A mower's cutting head needs a cross member to tie its two side plates, whose inner faces are 820 mm apart, and to take the lifting force off the sheet-metal hood on which it lies. From the head's middle, two 8 mm lift lugs straddle it, centred 6.5 mm left and 78.5 mm right, and a pivot arm crosses it 246 mm left; the lifting nut's axis runs 170 mm above the hood, and the other pivot is at the right plate. If the head drops back after a bump, the lift pulls rearward on the lugs with about 9 kN; the head is powder coated as a weldment, works in wet grass, and 200 are built a year.

The load bends and twists the beam at once, which suits a closed section. I take 50 × 50 × 3 mm square tube in S235, sawn to 820 mm so that it just fits between the side plates. Its flat faces weld to the hood, lugs and arm without preparation.

With 9 kN at the lift, 282 mm from the arm and 374 mm from the right plate, the bending moment is 9 × 0.282 × 0.374 / 0.656 = 1.45 kN m. Over a section modulus of 7,790 mm³, with the tube's rounded corners, that is 186 MPa, below the steel's 235 MPa. The lugs' height adds torsion, and the hood welded underneath shares both, so a drop test must confirm the margin.

One 6 mm hole in a side face vents the closed tube during welding and coating. It sits at mid-height, so left open it would let in water that then stands up to 19 mm deep in the bare tube, and that hardly runs out again, with no second hole to let air in. I therefore have the hole shut with a silicone plug for the wash, opened before the ovens so that the heated air can escape, and closed for good with a 6 mm rubber plug after coating.

The model, in OpenSCAD:

```openscad
// Head beam. Ties the head's sides together, and takes the lift's pull and the left pivot's load off the hood.
//
// Drawn with the vent in its underside; in the head it is turned a quarter about its length, so that the vent faces forward.

$fn = 96;

CROSS = 50;
CROSS_WALL = 3;
CROSS_VENT = 6;
CROSS_VENT_X = 245;
HEAD_HALF = 410;

module rounded_square(size, r) {
    offset(r = r)
        square(size - 2 * r, center = true);
}

difference() {
    rotate([90, 0, 90])
        linear_extrude(height = 2 * HEAD_HALF, center = true)
            difference() {
                rounded_square(CROSS, 2 * CROSS_WALL);
                rounded_square(CROSS - 2 * CROSS_WALL, CROSS_WALL);
            }

    // vent, plugged for the wash and again after coating
    translate([CROSS_VENT_X, 0, -CROSS])
        cylinder(d = CROSS_VENT, h = CROSS);
}
```
